Background: a drone carries its camera, or other gear up to 0.3 kg, on a small platform below two rails. The platform slides along the rails on two hangers.

- Datum: platform centre, y along the rails.
- The hangers' feet stand on its upper face at x = ±30 mm, each 20 mm wide in x and 5.5 mm in y.
- Each foot has a peg at its centre, 3.7 mm across and 1.4 mm high, and takes 2.2 mm screws 7.4 mm to each side in x.
- Cameras differ: fixings up to 4 mm thick, or ties, must find a place at many positions along y.
- A hard landing loads it with 30 N downward.
- Low mass; outdoor use.

Make 10,000 a year.

A flat platform with many openings is quickest cut from sheet, so it is drilled and routed from 2 mm FR4 glass-epoxy. The sheet is thicker than the 1.4 mm pegs, which therefore stay below its face.

The body is 42.6 × 50 mm. Ears 13 mm wide bring the total to 81.6 mm and reach past the outer screws at 37.4 mm. A 3 mm radius eases each corner between ear and body.

Three slots, 46 × 4.4 mm, run along the rails, so a 4 mm fixing can sit anywhere on their length. Ten short cross slots lighten the two webs between them and take ties.

The openings cost strength. With 15 N at the middle of each web, spanning 48 mm, the 3.4 mm of material beside a cross slot sees 180 N·mm / 2.27 mm³ = 79 MPa. The slots also cut the straight way to the hangers, so the load runs round them through borders only 2 to 2.3 mm wide. The hangers can turn on the round rails, so the two 2 mm borders at the ends of the middle slot carry 15 N × (30 − 8.4) mm = 324 N·mm between them, and see 324 N·mm / (2 × 1.33 mm³) = 122 MPa. Phenolic laminate breaks at about 100 to 135 MPa, so a platform of it would have no margin and might crack in a hard landing. The sheet is therefore FR4, which bears over 300 MPa, more than twice the stress in the borders, and adds less than 2 g. The landing load must still be tested.

The model, in FreeCAD:

```python
"""Tray."""

import FreeCAD as App
import Part
from FreeCAD import Vector

SIDES = (1, -1)
TAPPING_HOLE = 2.7
RAIL_X = 30
HANGER_PITCH = 7.4
PEG_HOLE = 4
SHEET_T = 2  # FR4 glass-epoxy: phenolic laminate has no margin in the borders at the slots' ends
TRAY = (42.6, 50)
TRAY_CORNER = 4
TRAY_EAR = (81.6, 13)
TRAY_BLEND = 3
TRAY_SLOT, TRAY_SLOT_PITCH = (46, 4.4), 16.8
TRAY_VENT, TRAY_VENT_PITCH, TRAY_VENT_ROWS = (9, 4.2), 7.4, 5
TRAY_SCREWS = [(a * RAIL_X + b * HANGER_PITCH, 0) for a in SIDES for b in SIDES]


def rounded_plate(length, width, radius, thickness):
    box = Part.makeBox(length, width, thickness, Vector(-length / 2, -width / 2, 0))
    corners = [e for e in box.Edges if abs(e.CenterOfMass.z - thickness / 2) < 0.001]
    return box.makeFillet(radius, corners)


def slot(length, width, thickness):
    r = width / 2
    x = length / 2 - r
    wire = Part.Wire([
        Part.makeLine(Vector(-x, -r, 0), Vector(x, -r, 0)),
        Part.Arc(Vector(x, -r, 0), Vector(x + r, 0, 0), Vector(x, r, 0)).toShape(),
        Part.makeLine(Vector(x, r, 0), Vector(-x, r, 0)),
        Part.Arc(Vector(-x, r, 0), Vector(-x - r, 0, 0), Vector(-x, -r, 0)).toShape(),
    ])
    return Part.Face(wire).extrude(Vector(0, 0, thickness))


def tray_shape(thickness):
    shape = rounded_plate(*TRAY, TRAY_CORNER, thickness)
    shape = shape.fuse(rounded_plate(*TRAY_EAR, TRAY_CORNER, thickness)).removeSplitter()
    inner = [
        e for e in shape.Edges
        if abs(abs(e.CenterOfMass.x) - TRAY[0] / 2) + abs(abs(e.CenterOfMass.y) - TRAY_EAR[1] / 2) < 0.001
        and abs(e.CenterOfMass.z - thickness / 2) < 0.001
    ]
    shape = shape.makeFillet(TRAY_BLEND, inner)

    long_slot = slot(*TRAY_SLOT, thickness).rotated(Vector(0, 0, 0), Vector(0, 0, 1), 90)
    vent = slot(*TRAY_VENT, thickness)
    cuts = [long_slot.translated(Vector(i * TRAY_SLOT_PITCH, 0, 0)) for i in (-1, 0, 1)]
    for s in SIDES:
        for row in range(TRAY_VENT_ROWS):
            y = (row - (TRAY_VENT_ROWS - 1) / 2) * TRAY_VENT_PITCH
            cuts.append(vent.translated(Vector(s * TRAY_SLOT_PITCH / 2, y, 0)))
    return shape.cut(cuts)


def tray_holes():
    return [(TAPPING_HOLE, TRAY_SCREWS), (PEG_HOLE, [(s * RAIL_X, 0) for s in SIDES])]


thickness = SHEET_T
shape = tray_shape(thickness)
holes = tray_holes()

plate = shape.cut([
    Part.makeCylinder(d / 2, thickness, Vector(x, y, 0))
    for d, points in holes
    for x, y in points
])

result = plate
Part.show(result)
```
